Datum: centre of the underside; z up, y rearward, angles from +x, mm.
- Fixed foot of a robot arm. It carries a turning column on a bought reducer and houses a cable loop.
- Floor plate: six M20 countersunk screws at radius 298, 22.5° either side of 30°, 150° and 270°; 12 mm pins at radius 215, 30° and 210°. Its anchors, at radius 283 and 11° either side, need a 12 mm key from above.
- Reducer: flange 440 × 25 resting at z 402, sixteen M12 on 406 from 11.25°; body 370, reaching 80 lower.
- Loose stop, 21.7 wide, slides ±78° about the rear at radius 240, from z 422; 25 kN at peak torque, about 40 kN when the arm hits it at top speed.
- Column underside: z 460; its stop and buffer hang to z 438, at radius 216 to 252. Gauge stylus: radius 259, 55°.
- Two connector boxes, 146 × 200, at y 252, x ±75, z 140; M6 at ±52, −60 and +4.
- Cable clamp under z 104 at (−167, 0): M6, 52 apart along x. Earth screw on the same face: M6 at (−180, 40). Drain pipe: 18, rear, z 348.
- 14 kN m tilting, 5.9 kN m turning, 9.6 kN m when the stop is hit. 1,000 yearly.

A drum with an inner ledge, a foot and a rear pad is one sand casting in ductile iron. A core forms the inside and leaves through the open ends.

The drum is 490 mm across with a 12 mm wall. Tilting stresses the full ring by 14 kN m / (π × 239² × 12) ≈ 6.5 MPa, so strength does not set the wall. That leaves room for two hand holes, 84 mm wide, behind the connector boxes.

The top widens to 530 mm to take the stop's channel, which at 506 mm is wider than the drum. The reducer's flange sits below it. A track 14 mm deep guides the loose stop and ends its travel. Below the flange a 370 mm bore centres the reducer.

The foot is 24 mm thick and three-cornered, with metal where the screws are. One floor pin enters a round hole and the other a slot with 1.5 mm of play each way along the radius, so spacing errors do not jam it. Holes of 16 mm let a key reach the anchors.

The model, in CadQuery:

```python
"""Base."""

import math
import cadquery as cq


def polar(radius, angle, centre=(0, 0)):
    return centre[0] + radius * math.cos(math.radians(angle)), centre[1] + radius * math.sin(math.radians(angle))


def ring(diameter, count, start=0, centre=(0, 0)):
    return [polar(diameter / 2, start + 360 * k / count, centre) for k in range(count)]


def grid(us, vs):
    return [(u, v) for u in us for v in vs]


LEAD_IN = 0.5  # chamfer of bores, spigots and shaft ends
STOCK = 4  # machining stock on castings
DRAFT = math.tan(math.radians(1.2))
PITCH = {6: 1, 12: 1.75}
TURN_STOP_RADIUS = 240
TRAILING_W = 22
TRAILING_ARC = 4
TRAILING_TRAVEL = 78
TRACK_DEPTH = 14
TRUNK_CLAMP_SCREWS = 52  # group 5, for all cables
BASE_CLAMP_AT, SHELF_Z, SHELF_T = (-167, 0), 104, 12  # the shelf is as thick as the drum's wall, and freezes with it

BASE_H, DRUM_D, DRUM_WALL, COLLAR_D, COLLAR_Z = 457, 490, 12, 530, 404
FOOT_T, FOOT_REACH, FOOT_CORNER = 24, 298, 30
FOOT_CORNERS = (30, 150, 270)
FOOT_BOLTS = [polar(FOOT_REACH, turn + side * 22.5) for turn in FOOT_CORNERS for side in (-1, 1)]
ANCHORS = [polar(283, turn + side * 11) for turn in FOOT_CORNERS for side in (-1, 1)]  # each 60 from the foot bolt whose pull it takes
FOOT_PIN_D, FOOT_PIN_R, FOOT_PIN_PLAY = 12, 215, 1.5
FOOT_PINS = ring(2 * FOOT_PIN_R, 2, FOOT_CORNERS[0])  # pressed into the disc; the base slips over their tips
FOOT_BOLT_SINK = 3.5  # so that the bolts take the whole thread of the disc
BOX_Y = 252
BOX_Z = 140
BOX_X = 75
BOX_BOLTS = grid((-52, 52), (-60, 4))
BASE_PAD = (300, 204)
BASE_SEAT = [(506, 21), (442, 55), (370, 92)]  # stop channel, reducer flange and spigot
BASE_SEAT_CORED = 360
BASE_CHANNEL_Z, BASE_SEAT_Z = (BASE_H - depth for _, depth in BASE_SEAT[:2])
DRAIN_Z = 348
NOTCH_DEPTH = 2
NOTCH_L = 5
TURN_GAUGE_ANGLE = 55


def round_body(profile):
    """A body turned about z, from (diameter, z) or (diameter, z, corner radius)."""
    corners = [(d / 2, z) for d, z, *_ in profile]
    half = cq.Sketch().polygon(corners + corners[:1])
    for corner, (_, _, *radius) in zip(corners, profile):
        if radius:
            half = half.reset().vertices(cq.selectors.NearestToPointSelector((*corner, 0))).fillet(radius[0])
    return cq.Workplane("XZ").placeSketch(half.reset()).revolve(360, (0, 0, 0), (0, 1, 0))


def tapped(workplane, points, d, depth):
    """Tapped holes with their core drillings, as tools at the points of a workplane."""
    core, deep = round(d - PITCH[d] + 0.01, 1), depth + 2 * PITCH[d]
    tool = round_body([(0, 0.5), (d, 0.5), (d, -depth), (core, -depth), (core, -deep), (0, -deep - 0.3 * core)]).solids().val()
    return workplane.pushPoints(points).eachpoint(lambda loc: tool.moved(loc), True)


# outside
foot_rim = cq.Wire.makePolygon([cq.Vector(x, y, 0) for x, y in FOOT_BOLTS], close=True)
foot = cq.Solid.makeLoft(
    [
        foot_rim.offset2D(FOOT_CORNER + DRAFT * FOOT_T)[0],
        foot_rim.offset2D(FOOT_CORNER)[0].translate(cq.Vector(0, 0, FOOT_T)),
    ],
    True,
)
drum = round_body([
    (0, 0), (DRUM_D + 16, 0), (DRUM_D + 16, FOOT_T), (DRUM_D, FOOT_T, 6), (DRUM_D, COLLAR_Z, 6), (COLLAR_D, COLLAR_Z, 8),
    (COLLAR_D, BASE_H), (0, BASE_H),
])
pad = cq.Workplane("XZ", origin=(0, 150, BOX_Z)).rect(*BASE_PAD).extrude(-(BOX_Y - 150)).edges("|Y").fillet(10)
base = cq.Workplane(obj=foot).faces(">Z").edges().fillet(6).union(drum).union(pad)

# core
inside = DRUM_D - 2 * DRUM_WALL
core = round_body([
    (0, -50), (394, -50), (400, -STOCK), (400, FOOT_T, 4), (inside, FOOT_T, 8), (inside, 335, 20), (430, 366, 10), (BASE_SEAT_CORED, 366),
    (BASE_SEAT_CORED, BASE_SEAT_Z + STOCK), (434, BASE_SEAT_Z + STOCK, 4), (434, BASE_H + STOCK), (428, BASE_H + 50), (0, BASE_H + 50),
])
box_wall = cq.Workplane("XZ", origin=(0, BOX_Y - 28, BOX_Z)).rect(*BASE_PAD).extrude(-28).edges("|Y").fillet(10)  # wall behind the boxes
shelf = cq.Workplane("XY", origin=(-192, 15, SHELF_Z)).rect(116, 82).extrude(SHELF_T).edges("|Z").fillet(10)  # shelf for the first clamp
hand_holes = (  # hand holes, which the boxes cover
    cq.Workplane("XZ", origin=(0, 180, BOX_Z))
    .pushPoints([(-BOX_X, -2), (BOX_X, -2)])
    .rect(84, 172)
    .extrude(-(BOX_Y + STOCK - 180))
    .edges("|Y")
    .fillet(20)
)
base = base.cut(core.cut(box_wall).cut(shelf).union(hand_holes))

# stepped seat, with a lead-in at the mouth of each step
seat, top = [(0, BASE_H + 1), (BASE_SEAT[0][0] + 2 * LEAD_IN, BASE_H + 1)], BASE_H
for d, depth in BASE_SEAT:
    seat += [(d + 2 * LEAD_IN, top), (d, top - LEAD_IN), (d, BASE_H - depth)]
    top = BASE_H - depth
base = base.cut(round_body(seat + [(0, top)]))

# track with round ends, bent about the origin, with its middle on +y
half_angle = TRAILING_ARC + TRAILING_TRAVEL
first, last = 90 - half_angle, 90 + half_angle
inner, outer = TURN_STOP_RADIUS - TRAILING_W / 2, TURN_STOP_RADIUS + TRAILING_W / 2
track = (
    cq.Workplane("XY", origin=(0, 0, BASE_CHANNEL_Z))
    .moveTo(*polar(inner, first))
    .threePointArc((0, inner), polar(inner, last))
    .threePointArc(polar(TRAILING_W / 2, last + 90, polar(TURN_STOP_RADIUS, last)), polar(outer, last))
    .threePointArc((0, outer), polar(outer, first))
    .threePointArc(polar(TRAILING_W / 2, first - 90, polar(TURN_STOP_RADIUS, first)), polar(inner, first))
    .close()
    .extrude(-TRACK_DEPTH)
)
base = base.cut(track)

# foot: pin slot and pin hole, bolts, and holes through which a key reaches the anchors while the robot stands
pin_slot = (
    cq.Workplane("XY", origin=(0, 0, -1))
    .pushPoints(FOOT_PINS[:1])
    .slot2D(2 * FOOT_PIN_PLAY + FOOT_PIN_D, FOOT_PIN_D, FOOT_CORNERS[0])
    .extrude(FOOT_T + 2)
)
pin_hole = cq.Workplane("XY", origin=(0, 0, -1)).pushPoints(FOOT_PINS[1:]).circle(FOOT_PIN_D / 2).extrude(FOOT_T + 2)
foot_top = cq.Workplane("XY", origin=(0, 0, FOOT_T))
base = (
    base.cut(pin_slot)
    .cut(pin_hole)
    .copyWorkplane(foot_top)
    .pushPoints(FOOT_BOLTS)
    .cskHole(22, 40.4 + 2 * FOOT_BOLT_SINK, 90)
    .copyWorkplane(foot_top)
    .pushPoints(ANCHORS)
    .hole(16)
)

# threads and drain
reducer_threads = tapped(cq.Workplane("XY", origin=(0, 0, BASE_SEAT_Z)), ring(406, 16, 11.25), 12, 23)
box_face = cq.Plane(origin=(0, BOX_Y, BOX_Z), xDir=(-1, 0, 0), normal=(0, 1, 0))
box_threads = tapped(cq.Workplane(box_face), [(x + u, v) for x in (-BOX_X, BOX_X) for u, v in BOX_BOLTS], 6, 12)
drain_hole = cq.Workplane("XZ", origin=(0, DRUM_D / 2 - 34, DRAIN_Z)).circle(21 / 2).extrude(-35)
shelf_threads = (  # clamp and earth
    cq.Workplane("XY", origin=(0, 0, SHELF_Z - 1))
    .pushPoints(ring(TRUNK_CLAMP_SCREWS, 2, 180, BASE_CLAMP_AT) + [(-180, 40)])
    .circle(6 / 2)
    .extrude(SHELF_T + 2)
)
base = base.cut(reducer_threads).cut(box_threads).cut(drain_hole).cut(shelf_threads)

# vee notch
notch = (
    cq.Workplane("XY", origin=(*polar(259, TURN_GAUGE_ANGLE), BASE_H - NOTCH_DEPTH))
    .slot2D(NOTCH_L + 0.06, 0.06, TURN_GAUGE_ANGLE)
    .workplane(offset=NOTCH_DEPTH + 1)
    .slot2D(NOTCH_L + 0.06 + 2 * (NOTCH_DEPTH + 1), 0.06 + 2 * (NOTCH_DEPTH + 1), TURN_GAUGE_ANGLE)
    .loft(ruled=True)
)
result = base.cut(notch)
```
